Four soft blades on a robot cleaner's brush wipe fine dust off hard floors. They are wanted as one piece with the brush's ABS core. Datum: the middle of the core on its axis, in mm.

- The axis runs 17.8 above the floor.
- Core: 9.5 radius out to 65.5 on either side, then necks of 8 radius, which end at 69 on the drive's side and at 70.5 on the other.
- Four grooves in it, a quarter turn apart, 2 wide at radius 8.1 and 3.6 at 9.45. Each half twists by 50° in 68.5, mirrored about the middle.
- Rows of bristles stand midway between the grooves and do the heavy sweeping.
- The opening round the brush has a radius of 19.2.
- 1,000 rpm; the blades must not slap or brake the brush.
- Hair, grit and damp.
- 60,000 brushes a year.

The blades must bend tens of thousands of times an hour and hold on an ABS core. TPE moulded straight onto the core does this without glue or assembly.

They reach 18.05 mm, so they wipe the floor with only 0.25 mm of overlap. They are 1.2 mm thick and stand free for about 8 mm, which makes them bend rather than push. The twist lets the contact run along each blade instead of the whole edge landing at once, and the mirrored halves cancel each other's end thrust.

The grooves widen outward and can't lock the feet in. So a ring at each end, 3.3 mm long and 21 mm across, lies round the neck and ties all four blades together. Between the rings only the bond holds the feet, so the TPE must be a grade made to bond to ABS. Each blade has two slits, 2.4 mm wide and 3.5 mm deep.

The part in CadQuery (millimetres):

```python
"""Roller blade. Four blades and the two rings that tie their ends, moulded in one onto the core. The core's axis is z here; ROLLER_Z is its height above the floor."""

import cadquery as cq

SIDES = (-1, 1)  # the two ends, along z
ROLLER_Z = 17.8
ROLLER_HALF = 68.5
CORE_R = 9.5
ROLLER_R = ROLLER_Z + 0.25
ROLLER_TWIST = 50
NECK_R = 8
NECK_Z = 65.5
GROOVE_R = 8.1


def ring(outer, inner, z0, z1):
    return cq.Workplane("XY", origin=(0, 0, z0)).circle(outer).circle(inner).extrude(z1 - z0)


def chevron(corners):
    """The profile swept along the roller as a shallow V."""
    return (
        cq.Workplane("XY")
        .transformed(rotate=(0, 0, -ROLLER_TWIST / 2))
        .polyline(corners)
        .close()
        .twistExtrude(ROLLER_HALF, ROLLER_TWIST)
        .mirror("XY", union=True)
    )


def one_blade():
    """Its flared foot lies in a groove of the core."""
    half = [(GROOVE_R, 1), (CORE_R - 0.05, 1.8), (CORE_R + 0.7, 0.6), (ROLLER_R, 0.6)]
    return chevron([(r, -w) for r, w in half] + half[::-1])


blade = one_blade()
blades = blade.rotate((0, 0, 0), (0, 0, 1), 45)
for angle in (135, 225, 315):
    blades = blades.union(blade.rotate((0, 0, 0), (0, 0, 1), angle))
for s in SIDES:
    blades = blades.union(ring(CORE_R + 1, NECK_R, s * NECK_Z, s * (ROLLER_HALF + 0.3)))
    blades = blades.cut(ring(ROLLER_R + 1, ROLLER_R - 3.5, s * 21.8, s * 24.2))  # slits

result = blades
```
